The driven lever of a two-jaw bag gripper swings 59.5° and passes its motion to the other jaw by a link.

Datum: pivot axis and the lever's back plane, jaws shut, X right, Y up, Z forward, in mm.
- Two sealed bearings, 10 x 22 x 6, at Z 0 to 6 and 8 to 14, turn with it. The front one must be held both ways.
- Link pin at (26.5, 0): an 8 mm spigot 2.5 long, its collar seated at Z 15, held by an M5 screw.
- Jaw carrier on a flat at X = -6.5, facing left: M5 at Y = -53.5 and -65.5, 3 mm dowels standing 4 out at Y = -59.5 and -71, all at Z 7.5.
- Drive crank on a flat 14 from the pivot, facing left and 10° down: M5 at 16.5 and 31.5 below the foot of the perpendicular, Z 7.5.

Loads: 188 N from the crank at an arm of 38 to 45, up to 413 N from the link, 40 N from the jaw 103 below the pivot.

We make 120 a year. The jaw must come out parallel to its partner.

The bearings set the thickness: 6 + 2 + 6 mm, plus a 1 mm lip in front, makes 15 mm. The front bearing sits between that lip, open to 20 mm, and a snap ring in a 23 mm groove. The hub has a 14 mm radius, which leaves 2.5 mm of metal outside the groove.

The outline is cut by laser from S235. Besides the threads and dowel holes, only working surfaces are machined afterwards: the bearing seat from the back, the link pin's seat from the front, and the carrier's flat on edge. The blank is left 0.5 mm proud there, because this flat decides whether the jaw stands parallel.

The shank is 19.5 mm wide, enough for blind M5 threads, 9 mm deep, and blind dowel holes from the outer edge. At the upper carrier screw the jaw's load gives only 40 × 49.5 / (10 × 19.5² / 6) = 3 MPa. A lobe of 9 mm radius carries the link pin. The crank's flat is simply the straight flank that runs tangent from the hub to the shank.

The model, in CadQuery:

```python
"""Left lever."""

import math
import cadquery as cq

EDGE_BREAK = 0.5
LEAD_IN = 0.3
CORE = {3: 2.5, 4: 3.3, 5: 4.2, 6: 5, 8: 6.8}  # tap drills for metric threads
LINK_CRANK = 26.5
LEVER_T = 15
LEVER_END, KNEE_R = 74, 8
SEAT_X, SEAT_STEP, SEAT_START = 6.5, 0.5, 48  # the milled seat of the jaw carrier
CARRIER_SCREWS = (53.5, 65.5)
LEFT_HUB_R, LEFT_LOBE_R, LEFT_INNER, LEFT_KNEE, LEFT_FLANK = 14, 9, 13, 26, 10
M5_TAP = 9
M5_DRILL = 12
DOWEL_D = 3
DOWEL_PLAY = 0.03
DOWEL_HOLE_D = DOWEL_D + DOWEL_PLAY
DOWEL_DEPTH, DOWEL_CORE, DOWEL_DRILL = 5, 2.8, 6  # the reamed depth, and the drilled hole under it
LEVER_DOWELS = (59.5, 71)
SLIM_BEARING_D, SLIM_BEARING_W = 22, 6
BEARING_PRESS = 0.015  # N7: the outer rings turn with the levers
SLIM_SEAT_D = SLIM_BEARING_D - BEARING_PRESS
LEFT_OPENING_D = 20
LEFT_LIP_T = 1  # measured from the front face; the left front bearing lies between this lip and the snap ring
LEFT_FRONT_H = LEVER_T - LEFT_LIP_T - SLIM_BEARING_W
RING_T = 1
RING_GROOVE_D = 23
RING_GROOVE_W = 1.1
PIN_D = 8
PIN_SEAT_DEPTH = 3
CRANK_DROP = 19.5
CRANK_SCREWS = (3, -12)


def polar(radius, angle, centre=(0, 0)):
    return (centre[0] + radius * math.cos(math.radians(angle)), centre[1] + radius * math.sin(math.radians(angle)))


def bearing_of(a, b):
    return math.degrees(math.atan2(b[1] - a[1], b[0] - a[0]))


def touch(point, centre, radius, side):
    """Where a line from the point touches the circle; side 1 is anticlockwise from the point, seen from the centre."""
    return polar(radius, bearing_of(centre, point) + side * math.degrees(math.acos(radius / math.dist(point, centre))), centre)


def left_lever_blank():
    lobe, edge = (LINK_CRANK, 0), SEAT_X + SEAT_STEP
    back = math.degrees(math.acos((LEFT_HUB_R - LEFT_LOBE_R) / LINK_CRANK))
    flank = math.radians(LEFT_FLANK)
    outer_knee, inner_knee = (-edge, -(LEFT_HUB_R - edge * math.cos(flank)) / math.sin(flank)), (LEFT_INNER, -LEFT_KNEE)
    hub = [polar(LEFT_HUB_R, angle) for angle in (back, 135, 180 + LEFT_FLANK)]
    nose = [touch(inner_knee, lobe, LEFT_LOBE_R, 1), polar(LEFT_LOBE_R, 0, lobe), polar(LEFT_LOBE_R, back, lobe)]
    outer, inner = [cq.selectors.NearestToPointSelector((*knee, LEVER_T / 2)) for knee in (outer_knee, inner_knee)]
    return (
        cq.Workplane("XY")
        .moveTo(*hub[0])
        .threePointArc(hub[1], hub[2])
        .lineTo(*outer_knee)
        .lineTo(-edge, -LEVER_END)
        .lineTo(LEFT_INNER, -LEVER_END)
        .lineTo(*inner_knee)
        .lineTo(*nose[0])
        .threePointArc(nose[1], nose[2])
        .close()
        .extrude(LEVER_T)
        .edges(outer + inner)
        .fillet(KNEE_R)
    )


def carrier_holes(side, places):
    """The mouths of holes in the carrier's seat on a lever's edge; side is -1 on the left lever."""
    return [cq.Plane((side * SEAT_X, -y, LEVER_T / 2), normal=(side, 0, 0)) for y in places]


def crank_holes():
    return [cq.Plane((*polar(y - CRANK_DROP, 90 + LEFT_FLANK, polar(-LEFT_HUB_R, LEFT_FLANK)), LEVER_T / 2), normal=(*polar(-1, LEFT_FLANK), 0))
            for y in CRANK_SCREWS]


def tapped_hole(d, tap, drill):
    """The room of a blind thread and its core hole, down from z = 0."""
    core = CORE[d] / 2
    points = [(0, 0), (0, -drill - core / math.tan(math.radians(70))), (core, -drill), (core, -tap), (d / 2, -tap), (d / 2, 0)]
    return cq.Workplane("XZ").polyline(points).close().revolve(360, (0, 0), (0, 1))


def dowel_hole():
    """The room of a blind reamed hole with its lead-in, down from z = 0."""
    core, bore = DOWEL_CORE / 2, DOWEL_HOLE_D / 2
    points = [(0, 0), (0, -DOWEL_DRILL - core / math.tan(math.radians(70))), (core, -DOWEL_DRILL), (core, -DOWEL_DEPTH), (bore, -DOWEL_DEPTH),
              (bore, -LEAD_IN), (bore + LEAD_IN, 0)]
    return cq.Workplane("XZ").polyline(points).close().revolve(360, (0, 0), (0, 1))


seat = cq.Workplane("XY").box(2 * SEAT_STEP, LEVER_END, LEVER_T, centered=False).translate(
    (-SEAT_X - 2 * SEAT_STEP, -SEAT_START - LEVER_END, 0)
)
ring_groove = cq.Workplane("XY", origin=(0, 0, LEFT_FRONT_H - RING_T / 2)).cylinder(RING_GROOVE_W, RING_GROOVE_D / 2)

lever = (
    left_lever_blank()
    .faces(">Z")
    .chamfer(EDGE_BREAK)
    .cut(seat)
    .faces(">Z")
    .workplane(origin=(0, 0, LEVER_T))
    .cskHole(LEFT_OPENING_D, LEFT_OPENING_D + 2 * LEAD_IN, 90)
    .faces("<Z")
    .workplane(origin=(0, 0, 0))
    .cskHole(SLIM_SEAT_D, SLIM_SEAT_D + 2 * LEAD_IN, 90, LEVER_T - LEFT_LIP_T)
    .cut(ring_groove)
    .faces(">Z")
    .workplane(origin=(LINK_CRANK, 0, LEVER_T))
    .hole(5)
    .faces(">Z")
    .workplane(origin=(LINK_CRANK, 0, LEVER_T))
    .cskHole(PIN_D, PIN_D + 2 * LEAD_IN, 90, PIN_SEAT_DEPTH)
)

thread, dowel = tapped_hole(5, M5_TAP, M5_DRILL), dowel_hole()
for mouth in carrier_holes(-1, CARRIER_SCREWS) + crank_holes():
    lever = lever.cut(thread.val().moved(mouth.location))
for mouth in carrier_holes(-1, LEVER_DOWELS):
    lever = lever.cut(dowel.val().moved(mouth.location))

result = lever
```
